- Joins the front and rear body shells on the port side of a small helicopter, from inside. The front shell must slide on and off forward.
- Shells: 1.6 mm ABS, with a 0.6 mm gap at the seam. The flank stands 110 mm from the middle and curves over into the roof.
- Datum: seam, middle plane and floor.
- The piece stays with the rear shell for good. One M4 screw, 10 mm ahead of the seam and 100 mm from the middle, holds the front shell and is undone at each service.
- Room: the shells end 329 mm above the floor. The roof has a service opening whose edge is 76 mm from the middle or less.
- Load: air flow and handling.
- Needed each year: 120.

A strip that follows a curved skin closely is hard to form and easy to print, and 120 a year don't pay for a mould. So it is sintered from PA12.

It is 36 mm wide, half on each side of the seam, and 2 mm thick. Its outer face follows the shells' inside with 0.1 mm for glue. The rear half is bonded in; the front half is the tongue over which the front shell slides. The tongue's outer face lies only 0.1 mm inside the shell, which would catch on a square front edge. So the edge is bevelled, 1 mm deep over 4, and the shell rides up on it; 1 mm of thickness is left at the tip. A single upright cut would bevel the flank alone: it runs out about 440 mm above the floor, and leaves the edge square round the curve and onto the roof. The bevel therefore follows the outer face along the whole front edge.

The screw is undone often, and a thread in nylon would wear. A 10 mm boss therefore takes a brass M4 insert, 6 mm long. The strip starts 334 mm above the floor and ends 80 mm from the middle, so it shows at neither opening.

The model, in FreeCAD:

```python
"""Left lap. x runs aft, with the seam at x = 100; y = 0 is the middle plane, with port at negative y; z = 0 is the floor."""

import math
import FreeCAD as App
import Part
from FreeCAD import Vector

CHINE_Z, SKIN, CROWN = 344, 1.6, 0.06
CANOPY_ROWS = [  # x, half width, bottom, top, then fullness and lean above and below the chine
    (-564, 5, 336, 349, 2.4, 0.2, 2, 0.3), (-550, 19, 327, 362, 3, 0.3, 2.4, 0.35), (-510, 46, 305, 393, 4, 0.36, 3, 0.4),
    (-446, 76, 278, 440, 5, 0.38, 4, 0.42), (-386, 96, 265, 482, 5.5, 0.34, 5, 0.38), (-316, 107, 264, 515, 5.5, 0.26, 6, 0.3),
    (-240, 110, 264, 525, 5.2, 0.13, 6, 0.22), (-150, 110, 264, 532, 5, 0, 6, 0.16), (-60, 110, 264, 539, 5, 0, 6, 0.16),
    (150, 110, 264, 540, 5, 0, 6, 0.16), (270, 108, 290, 540, 5, 0, 5, 0.22), (350, 102, 310, 521, 5, 0, 4, 0.3),
    (420, 92, 322, 485, 5, 0.02, 3, 0.3), (460, 84, 328, 457, 4.6, 0.04, 3, 0.3)]
NOSE_X, CANOPY_HALF = CANOPY_ROWS[0][0], 110
SPLIT_X = 100
LAP_HALF, LAP_T, LAP_LOW, LAP_EDGE_Y, LAP_SCREW, INSERT_D, INSERT_L = 18, 2, 334, 80, (90, 100), 5, 6  # the lap, under the seam at SPLIT_X
HUB_LOW = 554


def canopy_row(x):
    """The canopy's sizes at x, on curves that never overshoot its rows."""
    rows = CANOPY_ROWS
    k = min(max(sum(r[0] <= x for r in rows) - 1, 0), len(rows) - 2)
    rates = [[(v - u) / (b[0] - a[0]) for u, v in zip(a, b)] for a, b in zip(rows, rows[1:])]
    slopes = [rates[0], *([2 * p * q / (p + q) if p * q > 0 else 0 for p, q in zip(a, b)] for a, b in zip(rates, rates[1:])), rates[-1]]
    h = rows[k + 1][0] - rows[k][0]
    t = (x - rows[k][0]) / h
    return [(1 + 2 * t) * (1 - t) ** 2 * a + t * (1 - t) ** 2 * h * p + t * t * (3 - 2 * t) * b + t * t * (t - 1) * h * q
            for a, b, p, q in zip(rows[k], rows[k + 1], slopes[k], slopes[k + 1])]


def flank(x, upper, count=14):
    """Evenly spaced points from the chine to the middle of the roof or floor."""
    _, half, z0, z1, *shape = canopy_row(x)
    high, (n, lean) = (z1 - CHINE_Z, shape[:2]) if upper else (z0 - CHINE_Z, shape[2:])
    fine = []
    for k in range(121):
        c, s = math.cos(k * math.pi / 240), math.sin(k * math.pi / 240)
        r = (abs(c) ** n + s ** n) ** (-1 / n)
        y = half * (1 - lean * r * s) * r * c
        fine.append(Vector(x, y, CHINE_Z + r * s * (high - math.copysign(CROWN * y, high))))
    run = [0]
    for a, b in zip(fine, fine[1:]):
        run.append(run[-1] + (b - a).Length)
    points = []
    for k in range(count + 1):
        s = run[-1] * k / count
        i = min(sum(r <= s for r in run) - 1, 119)
        points.append(fine[i] + (fine[i + 1] - fine[i]) * ((s - run[i]) / (run[i + 1] - run[i])))
    return points


def spline(points):
    curve = Part.BSplineCurve()
    curve.interpolate(Points=points, Parameters=[float(k) for k in range(len(points))])
    return curve.toShape()


def canopy_section(x, inset):
    """The starboard half at x, inset from the skin, with a drafted skirt past the middle."""
    sides = []
    for up in (1, -1):
        points, ahead = flank(x, up > 0), flank(x + 1, up > 0)
        last = len(points) - 1
        alongs = [(points[min(k + 1, last)] - points[max(k - 1, 0)]).normalize() for k in range(last + 1)]
        outs = [Vector(0, t.z * up, -t.y * up) for t in alongs]
        moved = [p - n * (inset * math.hypot(1, n.dot(q - p))) for p, q, n in zip(points, ahead, outs)]
        to_chine, to_middle = (CHINE_Z - moved[0].z) / alongs[0].z, -moved[-1].y / alongs[-1].y
        sides.append([p + t * (to_chine + (to_middle - to_chine) * k / last) for k, (p, t) in enumerate(zip(moved, alongs))])
    chine, top, bottom, skirt = (sides[0][0] + sides[1][0]) * 0.5, sides[0][-1], sides[1][-1], 8 + inset
    corners = [top, top + Vector(0, -skirt, skirt / 10), bottom + Vector(0, -skirt, -skirt / 10), bottom]
    roof, floor = [spline([chine, *s[1:]]) for s in sides]
    return Part.Wire([roof, *(Part.makeLine(a, b) for a, b in zip(corners, corners[1:])), floor])


def loft(sections):
    return Part.makeLoft(sections, True, False, False, 8)


def canopy(x0, x1, inset=0):
    x0, count = max(x0, NOSE_X + inset), min(max(round((x1 - x0) / 13), 8), 40)
    return loft([canopy_section(x0 + (x1 - x0) * k / count, inset) for k in range(count + 1)])


def roof_at(x, y):
    """The place on the skin above (x, y), and the direction that looks out."""
    def spot(u, v):
        fine = flank(u, True, 100)
        a, b = next((a, b) for a, b in zip(fine, fine[1:]) if b.y <= abs(v))
        return Vector(u, v, a.z + (b.z - a.z) * (abs(v) - a.y) / (b.y - a.y))
    out = (spot(x + 2, y) - spot(x - 2, y)).cross(spot(x, y + 2) - spot(x, y - 2))
    return spot(x, y), out.normalize()


def across(x0, x1, z0, z1, y0, y1=CANOPY_HALF + 10):
    """A side-view oblong drawn through the starboard half."""
    return Part.makeBox(x1 - x0, y1 - y0, z1 - z0, Vector(x0, y0, z0))


def make_lap_right():
    # Bonded into a rear shell; the front shell slides over its bevelled edge and is screwed to it
    x0, x1 = SPLIT_X - LAP_HALF, SPLIT_X + LAP_HALF
    at, out = roof_at(*LAP_SCREW)
    lap = canopy(x0 - 2, x1 + 2, SKIN + 0.1)
    lap = lap.cut(canopy(x0 - 4, x1 + 4, SKIN + 0.1 + LAP_T))
    lap = lap.common(across(x0, x1, LAP_LOW, HUB_LOW, LAP_EDGE_Y))
    # The bevel follows the skin: 1 mm under the outer face at x0, and out through it 4 mm further aft
    bevel = loft([canopy_section(x0 - 2, SKIN + 1.6), canopy_section(x0 + 6, SKIN - 0.4)])
    lap = lap.cut(across(x0 - 1, x0 + 5, LAP_LOW - 1, HUB_LOW, LAP_EDGE_Y - 1).cut(bevel))
    boss = Part.makeCylinder(INSERT_D, INSERT_L + 2, at - out * (SKIN + 1), out * -1)
    lap = lap.fuse(boss).removeSplitter()
    return lap.cut(Part.makeCylinder(INSERT_D / 2, SKIN + INSERT_L + 3, at, out * -1))


result = make_lap_right().mirror(Vector(0, 0, 0), Vector(0, 1, 0))
Part.show(result)
```
